Opposite its reducer, a robot's elbow turns on a 55×72×9 ball bearing, which this piece carries from the upper arm's ear. With Z outward from the ear's seat, the ear has a 90.6 mm recess above that seat, a 76 mm hole through it, and six M3 threads on an 84 mm circle, the first at 30°; the bearing lies in the elbow's hub from Z −12 to −21. The ear may be 0.15 mm out of line with the hub. A 3 mm setting pin passes at radius 40.5, 0°, and a loose harness about 14 mm thick runs along the axis, twisting 87.5° each way. The bearing load reaches 0.8 kN; for service, piece and bearing must come out together. Yearly need: 100.

A flange, a neck and a spigot round one axis make a turned part, and 6061 is strong enough: 800 × 16.5 / 8,342 mm³ is 1.6 MPa even if the neck were no thicker than the spigot.

With so little stress, the harness sets the bore. I open it to 46 mm, which leaves 4.5 mm of wall under the bearing, and chamfer the outer mouth 1.5 mm where the leads bend over it.

The spigot is 0.01 mm over the bearing's bore, so the inner ring stays on it when the piece is drawn out. A shoulder 59 mm across backs that ring and clears the outer one.

The flange is 5 mm thick and has 0.3 mm of room all round in its recess. Its 3.4 mm holes let it shift 0.2 mm, so it centres on its bearing before the screws are tightened. The setting pin gets a 4 mm hole, because the ear and hub should guide it, not this flange.

CAD program (CadQuery, mm):

```python
"""J3 trunnion."""

import math
import cadquery as cq

LEAD_IN = 0.5  # chamfer on pilots and seats
RING_PLAY = 0.07
BEARING_FIT = 0.01
ZERO_PIN_D = 3
CLEAR = {3: 3.4, 4: 4.5, 5: 5.5, 6: 6.6, 10: 11}
GEAR3 = dict(ring=90, body_h=12, ring_pcd=84, screw=3)
BEARING3 = dict(bore=55, outside=72, width=9)
TRUNNION3 = dict(gear=GEAR3, bearing=BEARING3, flange=5, bore=46, count=6, start=30, ear_zero=0)  # the setting pin fits when the forearm is square to the upper arm
MOUTH = 1.5  # chamfer where cables enter a bore


def polar(radius, angle):
    return (radius * math.cos(math.radians(angle)), radius * math.sin(math.radians(angle)))


def circle_of(pcd, count, start=0):
    return [polar(pcd / 2, start + 360 * k / count) for k in range(count)]


def trunnion_spots(trunnion):
    return circle_of(trunnion["gear"]["ring_pcd"], trunnion["count"], trunnion["start"])


def zero_spots(trunnion, angle):
    return [polar((trunnion["gear"]["ring_pcd"] - ZERO_PIN_D) / 2, angle)]


def trunnion_profile(trunnion):
    gear, bearing = trunnion["gear"], trunnion["bearing"]
    flange, spigot, bore = (gear["ring"] - RING_PLAY) / 2, (bearing["bore"] + BEARING_FIT) / 2, trunnion["bore"] / 2
    neck = spigot + (bearing["outside"] - bearing["bore"]) / 8
    seat, end, top = -gear["body_h"], -gear["body_h"] - bearing["width"], trunnion["flange"]
    outside = [(spigot - LEAD_IN, end), (spigot, end + LEAD_IN), (spigot, seat), (neck, seat), (neck, 0), (flange - LEAD_IN, 0), (flange, LEAD_IN), (flange, top)]
    return outside + [(bore + MOUTH, top), (bore, top - MOUTH), (bore, end + 1), (bore + 1, end)]


trunnion = TRUNNION3

result = (
    cq.Workplane("XZ")
    .polyline(trunnion_profile(trunnion))
    .close()
    .revolve(360, (0, 0), (0, 1))
    .faces(">Z")
    .workplane(origin=(0, 0, 0))
    .pushPoints(trunnion_spots(trunnion))
    .hole(CLEAR[trunnion["gear"]["screw"]], trunnion["flange"])
    .faces(">Z")
    .workplane(origin=(0, 0, 0))
    .pushPoints(zero_spots(trunnion, trunnion["ear_zero"]))
    .hole(ZERO_PIN_D + 1, trunnion["flange"])
)
```
